This shell is the body-side half of a toy robot's right arm and carries the arm's whole load into the shoulder. Datum is a point on the flat seam; positions are forward, up. The shoulder joint meets it at (−0.6, 2.0), 6.2 mm inside the seam, on an axis 26° off the seam's normal, mostly in the vertical. The joint's flat end is 14 mm across and has a hole for a 3 mm screw with an 8 mm flange, and two keys, 4 × 2.2 mm and 2.3 mm high, 5.6 mm above and below. The outer half has 4.6 mm bosses with pilots at (0, −19), (7, −36.4) and (42, −36.4), ending 1, 1 and 7 mm beyond the seam. The cuff ends 64 mm ahead, centred at −36.4; it keeps a hand of 21.7 mm mean radius, with a flange 1.2 mm wider, against 90 N. 60,000 a year.

All of a 90 N pull ends at one screw, so I start there. The shell is cut flat, square to the shoulder's axis, and its wall is 2.5 mm thick there instead of 1.5 mm. The screw's flange bears on about 30 mm²: 3 MPa in a straight pull. Pulled outward, the hand pries with 90 × 70 / 7 = 900 N or more, or at least 30 MPa, still to be tested.

The mould opens square to the seam, 26° off the shoulder's axis. Round holes along that axis would need slides. I make them slots along the draw instead, lengthened by about 2.5 × tan 25.5° = 1.2 mm for the keys. Across their width the slots are only 0.35 mm wider than the keys. The axis leans 6° that way too, which leaves about 0.2 mm of play, and there the keys carry the turning load.

Three screw wells, 7.2 mm across, run from this hidden side over the seam. Each ends in a socket that centres the outer half's boss. The cuff's lip and two ribs trap the hand's flange from front and back.

The part in CadQuery (millimetres):

```python
"""Right arm inner."""

from math import cos, pi, radians, sin, tan
import cadquery as cq

WALL = 1.5
RIB = 1.1
FINE_DRAFT = 0.6  # on ribs, bosses and bores
PLAY = 0.15  # a side, between mouldings
SHOULDER_Z = 158
ARM_X = 59.2
ARM_LEAN, ARM_SPREAD = 18, 5.5
ELBOW_DROP = 36.4
CUFF = 64
LOBE = 1.8  # how far the three corners of cuff and hand stand out of the round
UPPER_ARM = [(12, 2.6, 2.1, 2.6), (11, 5.6, 2.7, 5.2), (8.7, 9.2, 3.4, 8.4), (5, 12, 4.6, 11), (0, 13.5, 6.4, 12.8), (-7, 13.8, 10, 13),
             (-14, 13.8, 13, 12.4), (-22, 13.5, 14.2, 11.8), (-30, 13, 13.4, 11.4), (-ELBOW_DROP, 12, 12, 11)]
FOREARM = [(-16, 3, 0), (-14.6, 6.6, 0), (-11.5, 10.6, 0), (-6.5, 13.9, 0), (0, 15.4, 0), (9, 16.2, 0.1), (19, 17.6, 0.3), (29, 19.8, 0.55), (39, 22.4, 0.8),
           (48, 24.4, 1), (54, 25.2, 1), (58, 25.1, 1), (60, 24.7, 1)]
CUFF_R = 24
HAND_R = 21.7
HAND = [(-7.1, HAND_R, 1), (-4.6, 21.64, 1), (-2.1, 21.57, 1), (0.5, 21.45, 1), (3, 20.9, 0.97), (5.4, 19.6, 0.88), (7.4, 17.2, 0.7), (8.9, 14.2, 0.45), (10, 10.5, 0.15)]
SCREW_D = 2.3
CLEAR = 2.6
HEAD_ROOM = 5
BOSS_D, TUBE_D = 2 * SCREW_D, 7.2
SEAT = 1.8  # floor under a screw's head
ARM_SCREWS = [(0, -19, 1, 11.8), (7, -ELBOW_DROP, 1, 14.3), (42, -ELBOW_DROP, 7, 20.8)]
SHOULDER_FACE = 52.6
SHOULDER_CANT = 7.5  # the axis falls outward, so a rising hand swings out and passes the ear while the head faces ahead
PEG_KEY, PEG_KEY_AT, ARM_FLAT = (4, 2.2, 2.3), 5.6, 2.5  # width, length, height; the arm's wall round the keys
PEG_SCREW_SLOT = (3.5, 4.1)
HAND_FLANGE = (1.2, 1.4)  # width, thickness
HAND_SEAT = HAND[0][0] + HAND_FLANGE[1] + 0.1


def prism(x0, x1, y0, y1, z0, z1, draft, r=0):
    """A block of this plan at z0, drawn to z1 and narrowing by the draft."""
    by = abs(z1 - z0) * tan(radians(draft))
    start = cq.Sketch().rect(x1 - x0, y1 - y0)
    end = cq.Sketch().rect(x1 - x0 - 2 * by, y1 - y0 - 2 * by)
    if r:
        start = start.vertices().fillet(r)
        end = end.vertices().fillet(r - by)
    return (
        cq.Workplane("XY")
        .placeSketch(start, end.moved(cq.Location(cq.Vector(0, 0, z1 - z0))))
        .loft(ruled=True)
        .translate(((x0 + x1) / 2, (y0 + y1) / 2, z0))
    )


def peg(x, y, d, tip, root, draft=FINE_DRAFT):
    """A round post or core pin, d across at its tip and thickening toward its root."""
    length = abs(root - tip)
    place = cq.Location(cq.Plane(origin=(x, y, tip), xDir=(0.6, 0.8, 0), normal=(0, 0, root - tip)))
    if not draft:
        return cq.Solid.makeCylinder(d / 2, length).moved(place)
    return cq.Solid.makeCone(d / 2, d / 2 + length * tan(radians(draft)), length).moved(place)


def ring(points):
    spline = cq.Edge.makeSpline(points, periodic=True, parameters=list(range(len(points) + 1)))
    return cq.Wire.assembleEdges([spline])


def three_lobed(x, radius, share):
    """The rounded triangle of cuff and hand, across the forearm at x, with a corner toward -y."""
    points = []
    for k in range(24):
        a = radians(15 * k)
        reach, swing = radius + share * LOBE * sin(3 * a), 3 * share * LOBE * cos(3 * a)
        points.append(cq.Vector(x, reach * sin(a) + swing * cos(a) - ELBOW_DROP, reach * cos(a) - swing * sin(a)))
    return ring(points)


def lobed_prism(radius, x0, x1):
    return cq.Solid.extrudeLinear(three_lobed(x0, radius, 1), [], cq.Vector(x1 - x0, 0, 0))


def shrunk(rows, wall):
    """Rows of (place, sizes ...) moved inward, square to their own slope."""
    moved = []
    for k, row in enumerate(rows):
        a, b = rows[max(k - 1, 0)], rows[min(k + 1, len(rows) - 1)]
        normal = cq.Vector(a[1] - b[1], b[0] - a[0], 0).normalized() * (1 if rows[-1][0] > rows[0][0] else -1)
        moved.append((row[0] - wall * normal.x, row[1] - wall * normal.y, *row[2:]))
    return moved


def arm_skin(wall=0):
    """Upper arm and forearm, with the inner half's thickness."""
    sections = []
    for row, moved in zip(UPPER_ARM, shrunk(UPPER_ARM, wall)):
        thick = row[3] - wall * (1.05 if row[0] < 10 else 0.7)
        sections.append(ring([cq.Vector(moved[1] * sin(k * pi / 8), moved[0], thick * cos(k * pi / 8)) for k in range(16)]))
    forearm = cq.Solid.makeLoft([three_lobed(x, r, share) for x, r, share in shrunk(FOREARM, wall)])
    return cq.Workplane(obj=cq.Solid.makeLoft(sections)).union(cq.Workplane(obj=forearm))


# The seam's plane with the forearm level
ARM_FRAME = (
    cq.Location((-ARM_X, 0, SHOULDER_Z))
    * cq.Location((0, 0, 0), (0, 0, 1), -ARM_SPREAD)
    * cq.Location((0, 0, 0), (0, 1, 0), ARM_LEAN)
    * cq.Location(cq.Plane(origin=(0, 0, 0), xDir=(0, -1, 0), normal=(-1, 0, 0)))
)
# On the shoulder's face, z into the torso and x rearward
PEG_FRAME = cq.Location(
    cq.Plane(
        origin=(-SHOULDER_FACE, 0, SHOULDER_Z),
        xDir=(0, 1, 0),
        normal=(cos(radians(SHOULDER_CANT)), 0, sin(radians(SHOULDER_CANT))),
    )
)
SHOULDER = ARM_FRAME.inverse * PEG_FRAME


def arm_body(wall=0):
    """The arm's skin, flattened where the inner half lies against the torso."""
    torso = peg(0, 0, 60, -wall * ARM_FLAT / WALL, 20, 0).moved(SHOULDER)
    return arm_skin(wall).cut(cq.Workplane(obj=torso))


def up_to(x, start=0):
    return prism(-60, x, -90, 40, start, -50, 0.7)


def arm_shell():
    room = arm_body(WALL).intersect(up_to(CUFF + HAND_SEAT + 0.25, 1))
    cuff = lobed_prism(CUFF_R, CUFF - 5, CUFF + 1)
    cuff_bore = lobed_prism(HAND_R + PLAY, CUFF + HAND_SEAT - 1, CUFF + 1)
    return (
        arm_body()
        .intersect(up_to(FOREARM[-1][0] - 0.1, 1))
        .union(cq.Workplane(obj=cuff))
        .intersect(up_to(CUFF))
        .cut(room)
        .cut(cq.Workplane(obj=cuff_bore))
    )


def make_right_arm_inner():
    arm = arm_shell()
    lining = arm_body(1)

    # Screw wells that reach across the seam to the other shell's bosses
    for x, y, meet, _ in ARM_SCREWS:
        tube = cq.Workplane(obj=peg(x, y, TUBE_D, meet + 1, -60))
        arm = arm.union(tube.intersect(lining))

    # Backstops
    for y in (8 - ELBOW_DROP, -8 - ELBOW_DROP):
        backstop = prism(CUFF - 14, CUFF + HAND[0][0] - 0.2, y - RIB / 2, y + RIB / 2, -11, -40, -FINE_DRAFT)
        arm = arm.union(backstop.intersect(lining))

    # A well's bore for head and driver, its hole, and the socket that centres it on the boss
    for x, y, meet, _ in ARM_SCREWS:
        arm = (
            arm.cut(cq.Workplane(obj=peg(x, y, HEAD_ROOM, meet - SEAT, -61)))
            .cut(cq.Workplane(obj=peg(x, y, CLEAR, meet + 1, meet - SEAT - 1, 0)))
            .cut(cq.Workplane(obj=peg(x, y, BOSS_D + 0.2, meet, meet + 2, 10)))
        )

    # For the peg's screw and keys
    key_slot = (PEG_KEY[0] + 0.35, PEG_KEY[1] + 1.2)
    for at, (w, h) in ((0, PEG_SCREW_SLOT), (PEG_KEY_AT, key_slot), (-PEG_KEY_AT, key_slot)):
        x, y, z = (SHOULDER * cq.Location((0, at, -ARM_FLAT / 2))).toTuple()[0]
        arm = arm.cut(prism(x - w / 2, x + w / 2, y - h / 2, y + h / 2, z + 3, z - 3, -FINE_DRAFT, 0.3))
    return arm


result = make_right_arm_inner()
```
